A balance is zeroed with a knob on an M6 thread, which must not creep when the beam is knocked. The spring sits in a well across the thread: the roof is 5.1 mm above the thread's axis and measures 45 mm by 2.8 mm, with rounded corners, its short side along the axis. Near its tip the knob has a neck 3.6 mm in diameter and 2 mm wide, followed by a 5 mm flare; when the knob is unscrewed to its limit, the spring must drop into the neck and stop the flare. Nothing else holds the spring in. 10,000 a year.

A leaf in a shallow V does both jobs. Its two ends bear on the roof and its middle presses down on the thread, so it needs no screw or rivet: the knob keeps it in, and it keeps the knob in.

I blank it from hard 301 stainless strip, 0.5 mm thick. Seated, it is 43 mm long and spans the roof between the rounded corners. At 1.8 mm wide it drops into the 2 mm neck, where the flare stands 0.7 mm above the neck's surface to catch it.

Seated on the thread, the V is 1.6 mm high. The neck lies 1.2 mm lower, so the leaf must be bent more than that beyond its seated shape to keep pressing there. Each millimetre of spring gives 48 x 190,000 x 0.01875 / 43³ = 2.2 N and about 310 MPa, so 2 mm is safe. Bent only to its seated shape, the leaf would not press at all. I therefore bend the V 1.6 + 2 = 3.6 mm high, and the program draws it so; it then presses with 4.3 N on the thread and 1.7 N in the neck. A V grows longer as it is flattened, so the leaf is 42.5 mm long as bent, and 43 mm once it is seated. The middle has a 4.5 mm radius on the knob's side, to rub and not scrape.

CAD program (CadQuery, mm):

```python
"""Knob spring. A shallow V: its ends bear on the roof of the well, and its middle rubs on the knob's shank.

Drawn as bent, before it is fitted: the V is 3.6 mm high, and 1.6 mm once it is seated on the thread. y points up, and
the origin is at the V's lower corner, before rounding.
"""

import cadquery as cq

HEAD_WALL = 3
NOSE_TOP = 2.5
KNOB_Z = -5
KNOB_THREAD = 6
LEAF_L = 43  # seated on the thread
LEAF_W = 1.8
LEAF_T = 0.5
LEAF_R = 4
LEAF_PRELOAD = 2  # the V is bent this much higher than it sits
LEAF_ROUNDING = 0.07  # height that the V loses to its rounded middle

LEAF_ROOF = NOSE_TOP - HEAD_WALL * 0.8
LEAF_RISE = LEAF_ROOF - LEAF_T - KNOB_Z - KNOB_THREAD / 2  # seated on the thread
BENT_RISE = LEAF_RISE + LEAF_PRELOAD + LEAF_ROUNDING

arm = ((LEAF_L / 2) ** 2 + LEAF_RISE**2) ** 0.5  # each side of the V, as long bent as seated
half = (arm**2 - BENT_RISE**2) ** 0.5
thick = LEAF_T * arm / half  # the strip's thickness, measured along y

result = (
    cq.Workplane("XY")
    .polyline([
        (-half, BENT_RISE),
        (0, 0),
        (half, BENT_RISE),
        (half, BENT_RISE + thick),
        (0, thick),
        (-half, BENT_RISE + thick),
    ])
    .close()
    .extrude(LEAF_W / 2, both=True)
    .edges(cq.selectors.NearestToPointSelector((0, 0, 0)))
    .fillet(LEAF_R + LEAF_T)
    .edges(cq.selectors.NearestToPointSelector((0, thick, 0)))
    .fillet(LEAF_R)
)
```
